A sampling needle hangs from a tube fitting at the top of its holder. Something has to carry that fitting, and a spare one beside it.

Datum: needle axis, at the holder's underside; x right, y rear, z up.

- The holder's top is at z 71.5 and its right face at x 24.5. The edge between them is rounded to R1.5.
- Behind both fittings the holder is a plate from y 5 to 10; the room in front of it is free for their stems and nuts.
- The right face has M2 threads at y 7.5, z 46 and 62.
- Needle fitting: M5 stem with a nut, upright on the needle axis, above the holder's top.
- Spare fitting: the same thread, pointing right, at y 0, z 35.
- With its screws out and the nut slack, the part must come off to the right while needle and tubing stay in place.
- The needle can push up with 21 N, the peak thrust of its drive.
- Samples and solvents drip on it.
- Build rate: 300 a year.

The two fittings sit on faces at right angles, so an angle of sheet carries both. Stainless 304, 1.5 mm thick, needs no coat that solvents could lift; it is laser-cut, bent once and passivated.

The strap is 16 mm wide. Its upright leg lies on the holder's right face, with two 2.4 mm screw holes and a 5.5 mm hole for the spare fitting. The top leg lies on the holder and reaches to x -12.5.

The needle's fitting sits in a slot 5.5 mm wide that is open at the left end. The strap can therefore be drawn off to the right without disturbing needle or tubing.

Upward thrust bends the strap most at the upper screw hole. The moment is 21 N × 25.25 mm = 530 N mm, and the section modulus is 13.6 × 1.5² / 6 = 5.1 mm³. That gives about 104 MPa, half the steel's yield strength of about 210 MPa.

The model, in CadQuery:

```python
"""Union bracket."""

import cadquery as cq

CLEAR = {2: 2.4, 2.5: 2.9, 3: 3.4, 4: 4.5, 5: 5.5}  # ISO 273 medium
HOLDER_X = (-7.5, 24.5)
HOLDER_H = 71.5
PLATE_Y = (5, 10)
STRAP_T, STRAP_X, STRAP_Y, STRAP_LOW, SIDE_UNION_Z, STRAP_SCREW_Z = 1.5, -12.5, (-6, 10), 28, 35, (46, 62)
PLATE_MID = sum(PLATE_Y) / 2

t, right, top = STRAP_T, HOLDER_X[1] + STRAP_T, HOLDER_H + STRAP_T
bend = 2 * t  # outside radius; the inside radius is t

strap = (
    cq.Workplane("XZ", origin=(0, STRAP_Y[1], 0))
    .moveTo(right, STRAP_LOW)
    .lineTo(right, top - bend)
    .tangentArcPoint((right - bend, top), relative=False)
    .lineTo(STRAP_X, top)
    .lineTo(STRAP_X, top - t)
    .lineTo(right - bend, top - t)
    .tangentArcPoint((right - t, top - bend), relative=False)
    .lineTo(right - t, STRAP_LOW)
    .close()
    .extrude(STRAP_Y[1] - STRAP_Y[0])
)

# Slot open at the free end of the top leg
slot = (
    cq.Workplane("XY", origin=(STRAP_X, 0, top))
    .slot2D(CLEAR[5] - 2 * STRAP_X, CLEAR[5])
    .extrude(-t)
)

# Union and screw holes in the side leg
side = cq.Workplane("YZ", origin=(right, 0, 0))
union_hole = side.center(0, SIDE_UNION_Z).circle(CLEAR[5] / 2).extrude(-t)
screw_holes = (
    cq.Workplane("YZ", origin=(right, 0, 0))
    .pushPoints([(PLATE_MID, z) for z in STRAP_SCREW_Z])
    .circle(CLEAR[2] / 2)
    .extrude(-t)
)

result = strap.cut(slot).cut(union_hole).cut(screw_holes)
```
